Base of a 110 g toy quadcopter; everything else mounts on it. Datum: its centre, on the joint plane with the upper cover; x sideways, y aft, z up, mm.

- Rotor axes at (±70, ±70). A 14 mm gear and, 8.1 inboard, a 9.2 mm motor housing pass down through each arm end.
- In each arm end a carrier for motor and gear stands on the floor; a pod and a propeller guard hang below. Two 1.4 mm screws, 10.1 from the rotor axis at ±99° from outward, pass through pod, shell and carrier into the cover. A third, at 0°, holds guard and pod on the shell. Pegs 11.5 from the axis, at ±62° and ±135°, fit inside the pod's 24.6 mm bore; two at 11.2, ±14°, enter holes in the guard.
- The cover's arms are 14 wide, with tabs 3 long inside both walls, 56 and 81 from the centre.
- Circuit board: underside at z 0, screws at (±13.2, ±16.2).
- Legs: two 1.4 mm screws under each arm, 37.5 and 46.5 from the centre.
- Nose block: screws at (±10.5, -32). Its two ears keep the door's pin from sliding out. It holds the ray lamp, whose lead comes down through the floor.
- Battery 25 x 42 x 7.5, taken out from below without tools.
- Its door turns on a 1.5 x 20 pin at y -17.1, z -14.5. The door's tongue, 7 wide, ends at y 44.4, z -16.15, and must be held shut.
- Battery socket: 7.5 x 6.2 x 4, on two 1.2 mm wires from the board, passed down through the floor; it lies behind the cell, centred at (-3.5, 37.45).
- Slide switch: 8.5 x 3.7, under the board at (18.6, 0); its 2 x 1.5 lever goes through the floor and travels 2 mm along y.
- Nose lamp: 3 mm, pointing forward on the joint plane, the back of its flange at y -52.5.
- Loads: 7.4 N on a propeller guard, 5.4 N on a leg.
- 100,000 a year.

The shell has to be stiff, light and full of mounting points, so it is one ABS injection moulding with 0.9 mm walls. It is a tray 5 mm deep; with the cover screwed on, each arm becomes a closed box.

The battery bay hangs from the floor, 26.6 mm wide and 9 mm deep, with 43.5 mm of length for the 42 mm cell. Notches in its sides let fingers reach the cell.

The latch is part of the shell, which saves a piece and a spring. It is 15 mm wide and 1.1 mm thick at its tip, about 1.4 mm at the root. Its barb overlaps the tongue by 0.8 mm, so opening strains the root by 1.5 × 1.4 × 0.8 / 11.4² = 1.3%. Two gussets behind it stop it before it is bent too far.

Hollow pillars take the leg screws, and bosses carry the board at the joint plane. Inside corners between walls are rounded by 0.45 mm. Two side pins in the mould form the hinge holes, and a blade through the floor forms the barb.

The model, in build123d:

```python
"""Lower shell."""

import math
from bisect import bisect
from functools import cache
from itertools import accumulate
from build123d import *

ROTOR_PITCH = 140
ARM_R = ROTOR_PITCH / math.sqrt(2)
ARMS = {"front left": 315, "front right": 225, "rear right": 135, "rear left": 45}
WALL = 0.9
ROUND, RIB_ROUND = WALL / 2, 0.3  # inside corners between walls, and at the feet of ribs and bosses
DRAFT = 1.5
ARM_W = 14
TRAY_H, TRAY_EDGE = 5, 2
FLOOR = -TRAY_H + WALL
WAIST_FILLET, TAIL_FILLET = 34, 40
LEG_SCREWS = (37.5, 46.5)  # a leg's two screws clamp both shells at an arm's root, as the pod's two do at its end
ARM_TABS, TAB_L = (56, 81), 3  # key the shells together, so that an arm bends as one box up to its pod
SCREW_SEAT, PILLAR_TOP = -3.5, -2.6
PILOT_D = 1.1
CLEAR_D = 1.6
BOSS_D = 3.2
WELL_D = 3.2
FUSELAGE = [(-56, 10, 7, 2.1), (-46, 14, 9.5, 2.1), (-38, 18.5, 13.5, 2.1), (-30, 21, 16.5, 2.2), (-20, 21, 18.5, 2.3), (-5, 20.5, 19, 2.4),
            (10, 19.5, 18, 2.5), (25, 18, 16, 2.7), (36, 16, 14, 2.9), (45, 14, 12, 3), (54, 12.5, 11, 3)]
NOSE_ROUND, TAIL_ROUND = 6, 5
BELLY_DEPTH, BELLY_FULL = 9, 3.5  # the belly is cut flat at the tray's floor
POD_R = 13.2
POD_SCREW_R, POD_SCREWS = 10.1, (99, -99)  # through pod, lower shell and carrier into the upper shell
GUARD_BOSS_TOP = -0.4  # a third screw, at 0, holds guard and pod on the lower shell; its boss clocks the carrier
POD_PEG_R, POD_PEGS = 11.5, (62, -62, 135, -135)
GUARD_PEG_R, GUARD_PEGS = 11.2, (14, -14)
PEG_D, PEG_L, PEG_TAPER = 1.1, 1.3, 6
POD_OPENING_R = 8.3
MODULE = 0.3
PINION_TEETH = 9
GEAR_TEETH = 45
MOTOR_X = -MODULE * (PINION_TEETH + GEAR_TEETH) / 2
SOCKET_R = 4.6
BLOCK_SCREW = (10.5, -32)
NOSE_RIB, NOSE_RIB_L, NOSE_RIB_TOP = (14.5, -23), 30, -0.6  # ties the nose to the bay's side
CELL_ROOM = 43.5
BAY_W, BAY_FRONT, BAY_REAR, BAY_RIM, BAY_CORNERS = 26.6, -14, 41, -14, (1, 3)
HINGE_Y = -17.1
HINGE_Z = -14.5
HINGE_R = 1.8
HINGE_PIN_L = 20
HINGE_HOLE_D = 1.6
LUG_X, LUG_T = 8, 2
DOOR_FLANGE, FLANGE_ENDS = 4.2, (BAY_FRONT + 1.3, BAY_REAR - 3.5)  # stiffen the door, and fill the finger notches in the bay's sides
LATCH_Y = BAY_REAR + 3.8
LATCH_W = 15
LATCH_T = 1.1
LATCH_END = -19.5
LATCH_STROKE = 1.15
LATCH_RIB_X, LATCH_RIB_L, LATCH_RIB_TOP = 5, 9, -0.8  # keep the floor from turning under the latch
BARB_W = 6
BARB = 1.2
CATCH_Z = -16.4
BATTERY_SOCKET = (7.5, 6.2, 4)
SOCKET_X = -3.5
PLUG_Y = BAY_REAR - ROUND - BATTERY_SOCKET[1] / 2
LEAD_WINDOW_X, LEAD_WINDOW = -9.4, (5.6, 6.8)  # lets the socket through
LEAD_POST_Y, LEAD_POST_D = 29, 2.4  # two posts grip the battery lead, and take a pull off its solder joints
BOARD_Z = 0
BOARD_SCREWS = [(x, y) for x in (-13.2, 13.2) for y in (-16.2, 16.2)]
SWITCH_X = 18.6
SWITCH_SIZE = (8.5, 3.7, 3.5)
SWITCH_LEVER = (2, 1.5, 3)
SWITCH_TRAVEL = 2
LED_HOLE_D = 3.2
NOSE_LAMP_Y = -52.5
GRIP_W = 1  # the slots that grip leads


def slope(degrees):
    return math.tan(math.radians(degrees))


def polar(r, degrees):
    return r * math.cos(math.radians(degrees)), r * math.sin(math.radians(degrees))


def on_arms(x=0, y=0):
    """That place on each of the four arms."""
    return [Rot(0, 0, angle) * Pos(x, y) for angle in ARMS.values()]


def both_sides(x, y, angle=0):
    return [Pos(x, y) * Rot(0, 0, angle), Pos(-x, y) * Rot(0, 0, -angle)]


def post(d, root, end, draft=0.6):
    """A round boss or core pin on the z axis, d across at its end and wider toward its root."""
    length = abs(end - root)
    return Solid.make_cone(d / 2 + length * slope(draft), d / 2, length, Plane((0, 0, root), x_dir=(1, 0, 0), z_dir=(0, 0, end - root)))


def fin(length, width, root, end, draft=0.6):
    """A rib or slot about the z axis, length x width at its end and larger toward its root."""
    high = abs(end - root)
    foot = Face.make_rect(length + 2 * high * slope(draft), width + 2 * high * slope(draft))
    return Solid.extrude_taper(foot, (0, 0, high), draft).transform_shape(Plane((0, 0, root), x_dir=(1, 0, 0), z_dir=(0, 0, end - root)).reverse_transform)


def level(edges, z):
    """Those of the edges that lie flat at that height."""
    return [e for e in edges if all(abs((e @ t).Z - z) < 0.01 for t in (0, 0.3, 0.6, 1))]


def feet(part, z):
    """The edges round all that stands free on the largest face at that height."""
    floor = max((face for face in part.faces().filter_by(Plane.XY) if abs(face.center().Z - z) < 0.01), key=lambda face: face.area)
    return [e for wire in floor.inner_wires() for e in wire.edges()]


def section(y, half, base, top, n):
    """Half a superellipse across the fuselage at y, which leans in from its base by the draft."""
    high = top - base
    lean = min(slope(DRAFT) * abs(high), 0.6 * half)
    turns = [k * math.pi / 400 for k in range(401)]
    rise = [math.sin(t) ** (2 / n) if 0 < k < 400 else 0 for k, t in enumerate(turns)]
    fine = [Vector((half - lean * r) * math.copysign(abs(math.cos(t)) ** (2 / n), math.cos(t)), y, base + high * r) for t, r in zip(turns, rise)]
    run = [0, *accumulate((b - a).length for a, b in zip(fine, fine[1:]))]
    spots = [(bisect(run, s := run[-1] * k / 12) - 1, s) for k in range(1, 12)]
    points = [fine[0], *(fine[i] + (fine[i + 1] - fine[i]) * ((s - run[i]) / (run[i + 1] - run[i])) for i, s in spots), fine[-1]]
    ways = [Vector(-lean, 0, way * high).normalized() * (run[-1] / 12) for way in (1, -1)]
    return Wire([Edge.make_spline(points, ways, parameters=list(range(13)), scale=False), Edge.make_line(fine[-1], fine[0])])


def even(rows, count=80):
    """Rows at even steps, on curves that pass through the given ones without overshoot."""
    steps = [math.hypot(b[0] - a[0], max(abs(b[1] - a[1]), abs(b[2] - a[2]))) for a, b in zip(rows, rows[1:])]
    rates = [[(v - u) / h for u, v in zip(a, b)] for a, b, h in zip(rows, rows[1:], steps)]
    slopes = [rates[0], *([2 * p * q / (p + q) if p * q > 0 else 0 for p, q in zip(a, b)] for a, b in zip(rates, rates[1:])), rates[-1]]
    out = []
    for i in range(count):
        s, k = i * sum(steps) / (count - 1), 0
        while k < len(steps) - 1 and s > steps[k]:
            s, k = s - steps[k], k + 1
        t, h = s / steps[k], steps[k]
        out.append([(1 + 2 * t) * (1 - t) ** 2 * a + t * (1 - t) ** 2 * h * p + t * t * (3 - 2 * t) * b + t * t * (t - 1) * h * q
                    for a, b, p, q in zip(rows[k], rows[k + 1], slopes[k], slopes[k + 1])])
    return out


def hull(rows, front, rear, inset, base=0, side=1):
    """A smooth half body along y through rows (y, half width, height, fullness), domed at both ends; inset gives the room inside a wall."""
    def lean(k, i):
        a, b = rows[max(k - 1, 0)], rows[min(k + 1, len(rows) - 1)]
        return math.hypot(1, (b[i] - a[i]) / (b[0] - a[0]))

    def dome(row, depth, way):
        y, half, high, n = row
        return [(y + way * (inset + (depth - inset) * (1 - math.sqrt(1 - f * f))), half * f, high * f, n) for f in (0.2, 0.35, 0.5, 0.65, 0.8, 0.9, 0.97, 1)]

    less = [(y, half - inset * lean(k, 1), high - inset * lean(k, 2), n) for k, (y, half, high, n) in enumerate(rows)]
    laid = even(dome(less[0], front, 1) + less[1:-1] + dome(less[-1], rear, -1)[::-1])
    return Solid.make_loft([section(y, half, base, base + side * high, n) for y, half, high, n in laid])


@cache
def cross(reach, height, edge, inset):
    """The four arms and the waist between them as one plate on the seam, with rounded long edges."""
    with BuildPart() as plate:
        with BuildSketch() as plan:
            for angle in (45, 135):
                Rectangle(2 * (reach - inset), ARM_W - 2 * inset, rotation=angle)
            fillet([v for v in plan.vertices() if abs(v.Y) < 0.1], WAIST_FILLET + inset)
            fillet([v for v in plan.vertices() if abs(v.X) < 0.1 and v.Y > 0], TAIL_FILLET + inset)
            fillet([v for v in plan.vertices() if abs(v.X) < 0.1 and v.Y < 0], ARM_W + inset)
        extrude(amount=height - inset, taper=DRAFT)
        fillet([e for e in plate.edges().group_by(Axis.Z)[-1] if e.length > ARM_W], edge - inset)
    return plate.part


@cache
def lower_body(inset=0):
    with BuildPart() as body:
        add(hull([(y, half, BELLY_DEPTH, BELLY_FULL) for y, half, _, _ in FUSELAGE], NOSE_ROUND, TAIL_ROUND, inset, side=-1))
        split(bisect_by=Plane.XY.offset(inset - TRAY_H))
        with Locations(*on_arms(ARM_R)):
            add(post(2 * (POD_R - inset - (TRAY_H - inset) * slope(DRAFT)), 0, inset - TRAY_H, DRAFT))
        if inset == WALL:  # nose, tail and arm ends are rounded inside; outside, the nose block, the bay and the pods seat up to their edges
            Box(ARM_R, ARM_W, ARM_R, mode=Mode.SUBTRACT)
            fillet([e for e in level(body.edges(), FLOOR) if e.geom_type != GeomType.LINE], ROUND)
        add(cross(ARM_R, TRAY_H, TRAY_EDGE, inset).mirror(Plane.XY))
    return body.part


def nose_lamp_hole():
    return Solid.make_cylinder(LED_HOLE_D / 2, 8, Plane((0, NOSE_LAMP_Y, 0), x_dir=(1, 0, 1), z_dir=(0, -1, 0)))


def bay_plan(grow):
    with BuildSketch() as plan:
        with Locations((0, (BAY_FRONT + BAY_REAR) / 2)):
            Rectangle(BAY_W + 2 * grow, BAY_REAR - BAY_FRONT + 2 * grow)
        for end, radius in zip((0, -1), BAY_CORNERS):
            fillet(plan.vertices().group_by(Axis.Y)[end], radius + grow)
    return plan.face()


def bay_block(root_grow, rim_grow, root, rim):
    return Solid.make_loft([bay_plan(grow).outer_wire().moved(Pos(0, 0, z)) for grow, z in ((root_grow, root), (rim_grow, rim))], ruled=True)


def finger_notch(grow=0):
    """The side view of a door flange, drawn across the bay."""
    front, rear = FLANGE_ENDS
    corners = [(front - grow, 0), (rear + grow, 0), (rear + grow - 14, DOOR_FLANGE + grow), (front - grow + 2.5, DOOR_FLANGE + grow)]
    return Solid.extrude(Face(Wire.make_polygon([(-BAY_W, y, BAY_RIM + up) for y, up in corners])), (2 * BAY_W, 0, 0))


@cache
def make_lower_shell():
    with BuildPart() as shell:
        add(lower_body())
        add(lower_body(WALL), mode=Mode.SUBTRACT)

        # Battery bay with the cell's stops and the plug's cradle
        add(bay_block(WALL + 0.1, WALL - 0.05, -TRAY_H + 0.2, BAY_RIM))
        with Locations((0, LATCH_Y + LATCH_T / 2)):  # the door's latch
            add(fin(LATCH_W, LATCH_T, -TRAY_H + 0.2, LATCH_END))
        fillet(feet(shell.part, -TRAY_H), ROUND)
        with BuildPart(mode=Mode.PRIVATE) as bay:
            add(bay_block(0, 0.1, -TRAY_H, BAY_RIM))
            fillet(level(bay.edges(), -TRAY_H), ROUND)
        add(bay.part, mode=Mode.SUBTRACT)
        add(finger_notch(0.25), mode=Mode.SUBTRACT)
        with Locations((0, BAY_FRONT)):  # lets air in between the hinge's lugs
            add(fin(12, 4, BAY_RIM - 1, -TRAY_H - 1.5, 3), mode=Mode.SUBTRACT)
        with Locations(*both_sides(BAY_W / 2 - 1, BAY_FRONT + CELL_ROOM + WALL / 2)):
            add(fin(3, WALL, -TRAY_H + 0.2, -10))
        with Locations((SOCKET_X, PLUG_Y - BATTERY_SOCKET[1] / 2 - 0.15, -TRAY_H)):
            Box(4, WALL, 3, align=(Align.CENTER, Align.MAX, Align.MAX))
        with Locations(*both_sides(LUG_X + LUG_T / 2, HINGE_Y)):  # hinge lugs
            add(fin(LUG_T, 2 * HINGE_R + 0.1, -TRAY_H + 0.2, HINGE_Z))
            with Locations((0, HINGE_R)):
                add(fin(LUG_T - 0.3, 1.8, -TRAY_H + 0.2, BAY_RIM + 0.3))
            with Locations((0, 0, HINGE_Z)):
                Cylinder(HINGE_R, LUG_T - 0.1, rotation=(0, 90, 0))
        with Locations(Pos(0, HINGE_Y, HINGE_Z) * Rot(0, 90, 0)):
            Cylinder(HINGE_HOLE_D / 2, HINGE_PIN_L + 4, mode=Mode.SUBTRACT)

        # The latch's ribs and barb, and two gussets that stop it before it is bent too far
        with Locations(*both_sides(LATCH_RIB_X, LATCH_Y)):
            add(fin(WALL, LATCH_RIB_L, FLOOR - 0.2, LATCH_RIB_TOP))
        with BuildSketch(Plane.YZ):
            Polygon((LATCH_Y + 0.3, CATCH_Z), (LATCH_Y - BARB, CATCH_Z), (LATCH_Y - BARB, CATCH_Z - 0.5), (LATCH_Y + 0.3, CATCH_Z - 2.4), align=None)
        extrude(amount=BARB_W / 2, both=True)
        with Locations(*both_sides(BARB_W / 2, LATCH_Y + LATCH_T + LATCH_STROKE)):
            add(Solid.make_loft([Wire.make_rect(t, reach, Plane((0, reach / 2 - lean, z))) for t, reach, lean, z in ((WALL + 0.2, 5, 0.1, -TRAY_H + 0.2), (WALL, 1, 0, BAY_RIM - 1))], ruled=True))

        # Pillars, bosses, ribs and keys
        with Locations(*[place for r in LEG_SCREWS for place in on_arms(r)]):
            add(post(WELL_D + 2 * WALL, FLOOR - 0.2, PILLAR_TOP))
        with Locations(*BOARD_SCREWS):
            add(post(BOSS_D, FLOOR - 0.2, BOARD_Z))
        with Locations(*both_sides(*NOSE_RIB)):
            add(fin(WALL, NOSE_RIB_L, FLOOR - 0.2, NOSE_RIB_TOP))
        with Locations((0, LEAD_POST_Y), (-LEAD_POST_D - GRIP_W - 0.06, LEAD_POST_Y)):
            add(post(LEAD_POST_D, FLOOR - 0.2, 0))
        with Locations((SWITCH_X, 0)):  # take a finger's force off the switch's pins
            with GridLocations(0, SWITCH_SIZE[0] + WALL + 0.4, 1, 2):
                add(fin(SWITCH_SIZE[1], WALL, FLOOR - 0.2, BOARD_Z))
        with Locations((0, NOSE_LAMP_Y + 0.5)):  # backs the nose lamp's flange, between its legs
            add(fin(1.4, WALL, FLOOR - 0.2, -0.4))
        fillet(feet(shell.part, FLOOR), RIB_ROUND)
        with Locations(*[place for r in LEG_SCREWS for place in on_arms(r)]):
            add(post(WELL_D, -TRAY_H, SCREW_SEAT), mode=Mode.SUBTRACT)
            Hole(CLEAR_D / 2)
        with Locations(*BOARD_SCREWS):
            add(post(PILOT_D, BOARD_Z, FLOOR, 0.1), mode=Mode.SUBTRACT)
        with Locations(*[place for r in ARM_TABS for place in on_arms(r)]):
            with GridLocations(TAB_L + WALL + 0.45, ARM_W - 2 * WALL - 0.8, 2, 2):
                add(fin(WALL, 1.2, FLOOR - 0.1, -0.1))
        with Locations(*on_arms(ARM_R + POD_SCREW_R)):
            add(post(BOSS_D, FLOOR - 0.2, GUARD_BOSS_TOP))
            with Locations((1.8, 0)):
                add(fin(1.4, 1.6, FLOOR - 0.2, GUARD_BOSS_TOP - 0.3))
            Hole(PILOT_D / 2)

        # Openings
        with BuildSketch(Plane.XY.offset(-TRAY_H - ROUND)):
            with Locations(*on_arms(ARM_R)):
                Circle(POD_OPENING_R)
                with Locations((MOTOR_X, 0)):
                    Circle(SOCKET_R + 0.3)
                with Locations(*[polar(POD_SCREW_R, angle) for angle in POD_SCREWS]):
                    Circle(CLEAR_D / 2)
            with Locations(*both_sides(*BLOCK_SCREW)):
                Circle(CLEAR_D / 2)
            with Locations((0, -35)):  # ray lamp's lead
                RectangleRounded(17, 21, 3)
            with Locations((LEAD_WINDOW_X, PLUG_Y - 0.5)):  # battery lead
                RectangleRounded(*LEAD_WINDOW, 1.5)
            with Locations((0, LATCH_Y - 0.15)):  # over the latch's barb
                Rectangle(BARB_W + 2, BARB + 0.9, align=(Align.CENTER, Align.MAX))
            with Locations((SWITCH_X, 0)):
                Rectangle(SWITCH_LEVER[1] + 1, SWITCH_LEVER[0] + SWITCH_TRAVEL + 1)
            with Locations((0, 6.5)):  # windows over the cell
                with GridLocations(12.6, 19, 2, 2):
                    RectangleRounded(10.2, 17, 2)
        extrude(amount=WALL + ROUND, mode=Mode.SUBTRACT)
        add(nose_lamp_hole(), mode=Mode.SUBTRACT)
        pegs = [polar(r, angle) for r, angles in ((POD_PEG_R, POD_PEGS), (GUARD_PEG_R, GUARD_PEGS)) for angle in angles]
        with Locations(*[place * Pos(*peg) for peg in pegs for place in on_arms(ARM_R)]):
            add(post(PEG_D, -TRAY_H + 0.2, -TRAY_H - PEG_L, PEG_TAPER))  # locate the lower pods and the guards
    return shell.part


result = make_lower_shell()
```
